Design the small gear that passes drive from a servo's first wheel to its second.
- It runs free on a hardened 2.5 mm pin at up to 3,480 rpm, in grease.
- It rests on a bush flange at height 0. A shim at 2.8 holds it down.
- The first wheel sits round it from 0 to 0.9 and turns with it. That wheel's hole can be broached to any shape up to 4.2 across. Nothing else keeps the wheel from rising.
- It drives a wheel of 49 teeth, module 0.3, 20 degrees, profile shift -0.63, tip 14.9, lying from 1.2 to 2.6. Centres are 9.2 apart, and the ratio is 49 : 12.
- Torque is 0.14 N m at stall, for seconds.
- 2,000 a year.

Twelve teeth of module 0.3 have to fit round a 2.5 mm pin. Unshifted, their root would be 2.85 mm across and leave a rim of only 0.16 mm over the 2.53 mm bore. A profile shift of +0.8 lifts the root to 3.33 mm and the rim to 0.40 mm. With the mating wheel's -0.63 it also suits the 9.2 mm centres. The tips are 4.55 mm across.

The wheel below ends 0.3 mm short of the next one, so a hob could not run out above it. I therefore hob this piece right through, as a separate part 2.8 mm long. Over the lowest 0.9 mm the teeth are turned down to 4.1 mm. They key into the wheel's toothed hole, and the shoulder above stops the wheel rising. A small bevel leads the stub in.

The steel is 16MnCr5, case-hardened for the teeth and for the bore that runs on the pin.

The part in build123d (millimetres):

```python
"""First pinion."""

import math
from collections import namedtuple
from build123d import *

Gear = namedtuple("Gear", "module teeth angle shift tip_d")
BACKLASH = 0.012  # off each tooth; with the play of the bushes the output has 0.5 degrees
PINION_1 = Gear(0.3, 12, 20, 0.8, 4.55)
PINION_2 = Gear(0.4, 9, 25, 0.5, 4.65)
PINION_3 = Gear(0.5, 11, 25, 0.6, 6.9)
STUB_D = {PINION_1: 4.1, PINION_2: 4.1, PINION_3: 6}  # teeth turned down: they key the wheel, which is caught between their shoulder and a bush
STUB_LEAD_IN = 0.15
PIN_D = 2.5
PINION_BORE = PIN_D + 0.03
GEAR_GAP, END_PLAY = 0.2, 0.1  # beside and above each wheel; along each shaft
BUSH_FLANGE_T = 0.2
SHIM_T = 0.1
WHEEL_1_T, WHEEL_2_T, WHEEL_3_T, OUTPUT_GEAR_T = 0.9, 1.4, 2.7, 4.8
CEILING_Z = 34.8
TRAIN_TOP_Z = CEILING_Z - BUSH_FLANGE_T - END_PLAY
WHEEL_3_Z = TRAIN_TOP_Z - WHEEL_3_T
OUTPUT_GEAR_Z = WHEEL_3_Z - GEAR_GAP - END_PLAY - OUTPUT_GEAR_T
WHEEL_2_Z = OUTPUT_GEAR_Z - GEAR_GAP - END_PLAY - WHEEL_2_T
WHEEL_1_Z = WHEEL_2_Z - GEAR_GAP - END_PLAY - WHEEL_1_T


def polar(radius, angle):
    return radius * math.cos(angle), radius * math.sin(angle)


def root_d(gear):
    return gear.module * (gear.teeth - 2.5 + 2 * gear.shift)


def teeth_outline(gear, tip=None, root=None, thicker=0):
    """Involute teeth between two diameters, the first one on +x."""
    alpha = math.radians(gear.angle)
    tip_r, root_r = (tip or gear.tip_d) / 2, (root or root_d(gear)) / 2
    base_r = gear.module * gear.teeth / 2 * math.cos(alpha)
    foot_r = max(base_r, root_r)
    pitch = 2 * math.pi / gear.teeth
    at_base = (math.pi / 2 + 2 * gear.shift * math.tan(alpha) + (thicker - BACKLASH) / gear.module) / gear.teeth + math.tan(alpha) - alpha
    flank = [(r, at_base - math.tan(math.acos(base_r / r)) + math.acos(base_r / r)) for r in (foot_r, 0.6 * foot_r + 0.4 * tip_r, tip_r)]
    at_foot, at_tip = flank[0][1], flank[-1][1]
    with BuildSketch() as outline:
        with BuildLine():
            for middle in (k * pitch for k in range(gear.teeth)):
                for side in (-1, 1):
                    ThreePointArc(*[polar(r, middle + side * half) for r, half in flank])
                    if foot_r > root_r:
                        Line(polar(root_r, middle + side * at_foot), polar(foot_r, middle + side * at_foot))
                ThreePointArc(*[polar(tip_r, middle + turn) for turn in (-at_tip, 0, at_tip)])
                ThreePointArc(*[polar(root_r, middle + turn) for turn in (at_foot, pitch / 2, pitch - at_foot)])
        make_face()
    return outline.sketch


def pinion_with_stub(gear, length, stub):
    """Origin at the stub's end."""
    radius = STUB_D[gear] / 2
    with BuildPart() as pinion:
        extrude(teeth_outline(gear), length)
        with BuildSketch(Plane.XZ):
            Polygon((radius - STUB_LEAD_IN, 0), (gear.tip_d, 0), (gear.tip_d, stub), (radius, stub), (radius, STUB_LEAD_IN), align=None)
        revolve(axis=Axis.Z, mode=Mode.SUBTRACT)
    return pinion.part


length = OUTPUT_GEAR_Z - SHIM_T - WHEEL_1_Z
with BuildPart() as pinion:
    add(pinion_with_stub(PINION_1, length, WHEEL_1_T))
    Hole(PINION_BORE / 2)

result = pinion.part
```
